A servo motor's rear cover must keep out dust and water jets (IP65) and come off for service. This part seals it.

- The cover stops on metal 1.25 mm from the rear shield's face, and its screws cannot press harder.
- The shield's face is about 99 mm square, with corner channels that leave lobes 64 mm wide.
- Its opening, symmetrical left and right, has corners at x, y: (28.8, −46.3), (28.8, −33.2), (36.3, −25.7), (36.3, −23.1), (40.4, −19), (46.3, −19), (46.3, 19), (40.4, 19), (36.3, 23.1), (36.3, 25.7), (28.8, 33.2), (28.8, 43.7).
- Screw wells of 8.3 mm open in the face at (±43.3, ±26) and must be covered.
- Both faces are cast or turned aluminium, and reach about 125 °C.
- 5,000 a year; it must stay on the cover while that is handled.

The gap is fixed at 1.25 mm by metal stops, so the seal has to be soft enough to close it without lifting the cover. Closed-cell silicone foam 2 mm thick is squeezed by 37.5 %, stands the heat and takes up the unevenness of a cast face. A solid rubber sheet would resist such a squeeze far more.

The outline follows the shield's face, and the inside follows its opening with corners of 1.5 mm. That leaves a land of 3.2 mm along the sides and 5.8 mm along the top. The sheet runs unbroken over the four screw wells, with about 2.8 mm of land between each well and the opening.

The foam is self-adhesive and sticks to the cover. A steel-rule die cuts the whole shape in one stroke, and such a die is cheap enough for 5,000 pieces a year.

The model, in CadQuery:

```python
"""Cover gasket."""

from math import cos, radians, sin, tan
import cadquery as cq

FRAME = 100
LOBE = 65  # width of a side between two corner channels
CHANNEL_R = 8
EDGE_R = 1.5
GASKET_T = 2
SCREW_ACROSS, SCREW_OUT = 26, 43.3
REAR_TAPER = 0.5  # what the draft takes off each side
REAR_WALL = 3.7
ROOF_T = 6.3
ROOM_DIAGONAL = 62
WELL_BOSS = 7


def polar(radius, angle):
    return radius * cos(radians(angle)), radius * sin(radians(angle))


def turned_by(point, angle):
    (x, y), (c, s) = point, polar(1, angle)
    return x * c - y * s, x * s + y * c


def slope(length, angle):
    return abs(length) * tan(radians(angle))


def body_corners(inset=0.0):
    """The motor's cross-section: a square with a channel in each corner."""
    side, lobe = FRAME / 2 - inset, LOBE / 2 - inset
    quarter = [(side, lobe), (lobe, lobe), (lobe, side)]
    return [turned_by(point, 90 * k) for k in range(4) for point in quarter]


def room_corners():
    """The room in the rear shield as it opens under the cover; the gasket has a land of 2.8 between it and each screw's well, and at least 1.8 from the well to the outline."""
    side, lobe = FRAME / 2 - REAR_WALL, LOBE / 2 - REAR_WALL
    shelf, boss, corner = SCREW_ACROSS - WELL_BOSS, SCREW_OUT - WELL_BOSS, slope(WELL_BOSS, 22.5)
    upper = [(side, shelf), (SCREW_OUT - corner, shelf), (boss, SCREW_ACROSS - corner), (boss, ROOM_DIAGONAL - boss), (lobe, ROOM_DIAGONAL - lobe)]
    half = [(lobe, -side), *[(x, -y) for x, y in upper[::-1]], *upper, (lobe, FRAME / 2 - ROOF_T)]
    return half + [(-x, y) for x, y in half[::-1]]


room = (
    cq.Workplane("XY")
    .polyline(room_corners())
    .close()
    .extrude(GASKET_T)
    .edges("|Z")
    .fillet(EDGE_R)
)

gasket = (
    cq.Workplane("XY")
    .polyline(body_corners(REAR_TAPER))
    .close()
    .extrude(GASKET_T)
    .edges("|Z exc (>X or <X or >Y or <Y)")
    .fillet(CHANNEL_R + REAR_TAPER)
    .edges("|Z and (>X or <X or >Y or <Y)")
    .fillet(EDGE_R)
    .cut(room)
)

result = gasket
```
